A swimming robot has six ducted thrusters, and half of them turn the opposite way to cancel torque. Design the impeller for that half.

1. It pushes water aft while turning anticlockwise, seen from behind.
2. Duct bore: 26 mm at its narrowest.
3. Shaft: 3 mm, with a flat 1 mm from its axis along the impeller's whole length.
4. Length along the shaft: 28 mm, from 1 mm behind the motor's bell to a tail cap of 8 mm diameter.
5. Duty: 12 mN m at 4,600 rpm for an hour at a time, 19 mN m at 5,800 rpm for short peaks.
6. Sea water with fine grit; larger litter is kept out of the duct only by its narrow mouth.
7. Quantity: 120 a year.

The duct is narrow but 28 mm of shaft is free, so the blade area is spread along the shaft: five rows of five blades, each row turned 36° from the last. The blades are 0.9 mm thick and set at 30°, left-handed. At 25 mm across they clear the duct by 0.5 mm at its narrowest. The hub tapers from 13 mm to 8 mm, where it meets the tail cap.

Twenty-five overlapping blades would need a complicated mould; powder printing in PA12 makes them in one piece.

A printed bore is too rough to run true. It is relieved to 3.6 mm in the middle, and only two 6 mm lands are sized: the front one reamed round, the rear one milled with the flat. At peak one half of the flat carries about 19 / 0.75 = 25 N over 6 × 1.1 mm, or 3.8 MPa on average.

The part in build123d (millimetres):

```python
"""Left impeller."""

from build123d import *

LEAD_IN = 0.4
SHAFT_D = 3
SHAFT_FLAT = 1
IMPELLER_L = 28
IMPELLER_D = 25
BLADE_ROWS = 5
BLADES = 5
BLADE_ANGLE = 30
IMPELLER_BORE = SHAFT_D + 0.03
IMPELLER_FLAT = SHAFT_FLAT + 0.03
IMPELLER_RELIEF_D = 3.6
IMPELLER_LAND = 6
SPINNER_D = 8
CUT, KEEP = Mode.SUBTRACT, Mode.INTERSECT


def outline(points, plane=Plane.XY):
    """A closed sketch through points; an inner list is a smooth curve."""
    runs = [p if isinstance(p, list) else [p] for p in points]
    with BuildSketch(plane) as sketch:
        with BuildLine():
            for run, following in zip(runs, runs[1:] + runs[:1]):
                if len(run) > 1:
                    Spline(*run)
                if run[-1] != following[0]:
                    Line(run[-1], following[0])
        make_face()
    return sketch.sketch


def lathe(points):
    """The half section of a round piece about Z, from (radius, height) points."""
    return outline(points, Plane.XZ)


def bar(d, start, end):
    way = Vector(end) - Vector(start)
    return Solid.make_cylinder(d / 2, way.length, Plane(start, z_dir=way))


def seat_hole(d, start, end, both=False):
    """A bore with a lead-in at its start, or at both ends."""
    way = Vector(end) - Vector(start)
    far = [(d / 2, way.length - LEAD_IN), (d / 2 + LEAD_IN, way.length)] if both else [(d / 2, way.length)]
    with BuildPart() as tool:
        revolve(lathe([(0, 0), (d / 2 + LEAD_IN, 0), (d / 2, LEAD_IN), *far, (0, way.length)]), Axis.Z)
    return Plane(start, z_dir=way).location * tool.part


hand = -1

with BuildPart() as wheel:
    with BuildPart(mode=Mode.PRIVATE) as blade:
        with BuildSketch(Plane.YZ):
            SlotOverall(8, 0.9, rotation=hand * BLADE_ANGLE)
        extrude(amount=IMPELLER_D / 2 + 1)
        Cylinder(IMPELLER_D / 2, 10, mode=KEEP)
        Cylinder(3, 10, mode=CUT)
    revolve(lathe([(0, 0), (6.5, 0), (SPINNER_D / 2, IMPELLER_L), (0, IMPELLER_L)]), Axis.Z)
    for row in range(BLADE_ROWS):
        with Locations((0, 0, (row + 0.5) * IMPELLER_L / BLADE_ROWS)), PolarLocations(0, BLADES, start_angle=row * 180 / BLADES):
            add(blade.part)
    # It sits on two lands, both sized after sintering: the front one is reamed, the rear one is milled with the shaft's flat.
    add(seat_hole(IMPELLER_BORE, (0, 0, 0), (0, 0, IMPELLER_LAND)), mode=CUT)
    add(bar(IMPELLER_RELIEF_D, (0, 0, IMPELLER_LAND), (0, 0, IMPELLER_L - IMPELLER_LAND)), mode=CUT)
    with BuildSketch():
        Circle(IMPELLER_BORE / 2)
        with Locations((IMPELLER_FLAT, 0)):
            Rectangle(2, 4, align=(Align.MIN, Align.CENTER), mode=CUT)
    extrude(amount=IMPELLER_L, mode=CUT)

result = wheel.part
```
